- An outer lane of a stone clamp: a beam under which two jaws slide toward each other and grip one kerbstone by its ends.
- Datum: the beam's middle and its underside.
- A rail lies under each end, from 356 to 696 mm. It is 23 mm wide and held by six M6 screws at 60 mm pitch, the first 20 mm from the rail's end. It needs a flat, straight seat.
- Two sleeves carry the beam from above, 50 mm over the underside and 245 mm to either side of the middle. A post 40 mm across is welded below the middle.
- Gripping bends the beam with 707 N m from end to end. A stone of 100 kg hangs on the jaws.
- The neighbouring lane must be able to come close, so at most 60 mm wide.
- Stone dust and damp; 60 a year.

I use a square tube, 50 x 50 mm with an 8 mm wall, sawn to 1392 mm so that the rails end flush with it. It fits the width, and a tube twists less than an open section when sleeves and post are welded on.

The threads decide the wall. After grinding, 7.5 mm is left, or 1.25 diameters for M6; a 4 mm wall would leave little more than half a diameter. Strength follows from that: the rounded section has W of about 14 000 mm³, so 707 N m gives 50 MPa. Gripping stretches the underside, and at the edge of a screw hole the stress peaks at about three times that, 150 MPa. S235 yields at 235 MPa, but the load comes back with every stone, so fatigue decides. With seat and hole taken off, W is about 12 500 mm³ and the stress 57 MPa; drilled structural steel bears swings of about 66 MPa without end. At the post's weld it is 50 MPa, against about 59. So it holds, with little to spare.

Welding bends the tube, and a rail follows whatever it is screwed to. So the lane is straightened first. Then a seat 350 mm long is ground at each end, 0.5 mm deep, and the twelve M6 holes are drilled and tapped. The part between the seats stays as rolled, since nothing runs there.

CAD program (build123d, mm):

```python
"""Narrow lane. It lies along z, with the origin in the middle of the tube; its underside is at y = -25."""

from collections import namedtuple
from build123d import *

RIGHT, LEFT, BACK, FRONT, UP, DOWN = (Vector(v) for v in ((1, 0, 0), (-1, 0, 0), (0, 1, 0), (0, -1, 0), (0, 0, 1), (0, 0, -1)))
SIDES = (-1, 1)


def row(count, pitch, middle=0):
    return [middle + (k - (count - 1) / 2) * pitch for k in range(count)]


Rail = namedtuple("Rail", "size width height waist pitch screw head sink top gap block_w block_l steel_l holes deep kn kg_m block_g")
RAIL_25 = Rail(25, 23, 22, 16.6, 60, 6, 11, 9, 40, 5.5, 48, 84, 58, 35, 8, 26.5, 3.2, 510)
CYL_STROKE = 200
SEAT_STOCK = 0.5
LANE_L = 1392
LANE_H = 50
NARROW_LANE_W = 50
LANE_WALL, RAIL_SEAT_L = 8, 350  # a rail's seat is ground at each end
JAW_Y = 600
JAW_RAIL_L = 340
JAW_RAIL_Y = JAW_Y + CYL_STROKE / 2 - JAW_RAIL_L / 2 - 4
JAW_RAIL_SCREWS = row(6, RAIL_25.pitch)


def drill(d, places, depth=None):
    with Locations(*places):
        Hole(d / 2, depth)


def at(x=0, y=0, z=0, up=UP, along=None):
    """The place whose z axis is up and whose x axis is along."""
    return Plane((x, y, z), along or (BACK if up.X else RIGHT), up).location


def tube_section(w, h, wall):
    with BuildSketch() as section:
        RectangleRounded(w, h, 1.5 * wall)
        RectangleRounded(w - 2 * wall, h - 2 * wall, 0.5 * wall, mode=Mode.SUBTRACT)
    return section.sketch


width = NARROW_LANE_W

with BuildPart() as tube:
    extrude(tube_section(width, LANE_H, LANE_WALL), amount=LANE_L / 2, both=True)
    with Locations(*[(0, -LANE_H / 2, z) for z in row(2, LANE_L - RAIL_SEAT_L)]):
        Box(width, 2 * SEAT_STOCK, RAIL_SEAT_L, mode=Mode.SUBTRACT)
    drill(RAIL_25.screw, [at(0, -LANE_H / 2, s * JAW_RAIL_Y + z, FRONT) for s in SIDES for z in JAW_RAIL_SCREWS], 2 * LANE_WALL)

result = tube.part
```
